On our five-axis waterjet head, a water tube runs out along the wrist axis through the end of the arm. This piece closes the arm round the tube and holds the tube's guide bearing, 10 x 19 x 5 mm.

Heights count outward from the arm's outer face:
- The arm has a 73 H7 recess, 3 mm deep. Its floor is open inside 54 mm, and a belt pocket 44 mm wide breaks it from the axis toward the motor.
- The bearing lies from -3.5 to +1.5. Above it a 24 mm flinger turns with the tube, its underside at +1.8.
- Inside, a belt pulley reaches -4.5. Screw heads in its 28 mm recess reach -5.35.
- From 17 mm off the axis toward the motor, a cover's gasket lies across this piece and the arm.

Wet garnet mist surrounds it. The bearing's load is light. We need 200 a year.

The cap has to seal the arm, centre a bearing and leave a flat path for the gasket. It is turned, which puts the rim and the bearing seat on one axis, and 6061-T6 keeps it light.

- **Disc:** 72.97 mm across and 3 mm thick, so it fills the recess and ends flush under the gasket. Silicone sealant beds its rim.
- **Boss:** the bearing needs 5 mm and its stop 1 mm, more than the disc has. A 24 mm boss therefore stands out 1.5 mm on each side. Its inner end clears the pulley's screw heads by 0.85 mm.
- **Bearing seat:** 18.992 mm for a light press. The 1 mm lip has a 17 mm hole and touches only the outer ring.
- **Flinger gap:** the boss ends 0.3 mm under the flinger, and grease fills that gap against the mist.
- **Screws:** three countersunk M3 on a 31.5 mm radius, a quarter turn apart. A fourth would fall into the belt pocket. Their holes lie inside the rim's sealant, so mist could creep past bare heads into the arm: the screws go in with silicone sealant under their heads too.

The part in OpenSCAD (millimetres):

```openscad
// A end cap. Its rim centres it in the arm, and is bedded in silicone sealant.
// Its screws go in with the same sealant under their heads.
// z = 0 is the floor of the arm's recess, 3 mm below the arm's outer face; z runs outward, x toward the motor.
// Names in _S are distances along the wrist axis, which is called A.

$fn = 180;
eps = 0.01;

CLEAR_3 = 3.4;
SUNK_HEAD = 6.72;
PLAY = 0.03;
LEAD_IN = 0.5;
HOUSING_FIT = 0.008;
ARM_T = 48;
LEG_S = 162;
LEG_TOP_S = LEG_S + ARM_T;
LEDGE_S = 207;
END_CAP_SEAT_D = 73;
END_CAP_SEAM = 0.3;
// ball bearing 6800, stainless and sealed
A_BEARING_OD = 19;
A_BEARING_WIDTH = 5;
END_CAP_BOSS = 24;
END_CAP_LIP = [17, 1];  // bore, thickness
A_GUIDE_S = 206.5;
END_CAP_SCREWS = [[0, 31.5], [-31.5, 0], [0, -31.5]];

t = LEG_TOP_S - LEDGE_S;
r = (END_CAP_SEAT_D - PLAY) / 2;
boss = END_CAP_BOSS / 2;
lip = END_CAP_LIP[0] / 2;
low = A_GUIDE_S - END_CAP_LIP[1] - LEDGE_S;
high = A_GUIDE_S + A_BEARING_WIDTH - LEDGE_S;

// A bore with a lead-in, down from z = 0.
module seat(d, depth) {
    r = d / 2;
    rotate_extrude()
        polygon([[0, eps], [r + LEAD_IN, eps], [r + LEAD_IN, 0],
                 [r, -LEAD_IN], [r, -depth], [0, -depth]]);
}

// A through hole with a 90 degree countersink, down from z = 0.
module countersunk_hole(d, head_d, depth) {
    sink = (head_d - d) / 2;
    rotate_extrude()
        polygon([[0, eps], [head_d / 2, eps], [head_d / 2, 0],
                 [d / 2, -sink], [d / 2, -depth], [0, -depth]]);
}

difference() {
    rotate_extrude()
        polygon([[lip, low], [boss, low], [boss, 0],
                 [r - END_CAP_SEAM, 0], [r, END_CAP_SEAM],
                 [r, t - END_CAP_SEAM], [r - END_CAP_SEAM, t],
                 [boss, t], [boss, high], [lip, high]]);

    // for the A tube's bearing
    translate([0, 0, high])
        seat(A_BEARING_OD - HOUSING_FIT, A_BEARING_WIDTH);

    for (p = END_CAP_SCREWS)
        translate([p[0], p[1], t])
            countersunk_hole(CLEAR_3, SUNK_HEAD, t + 1);
}
```
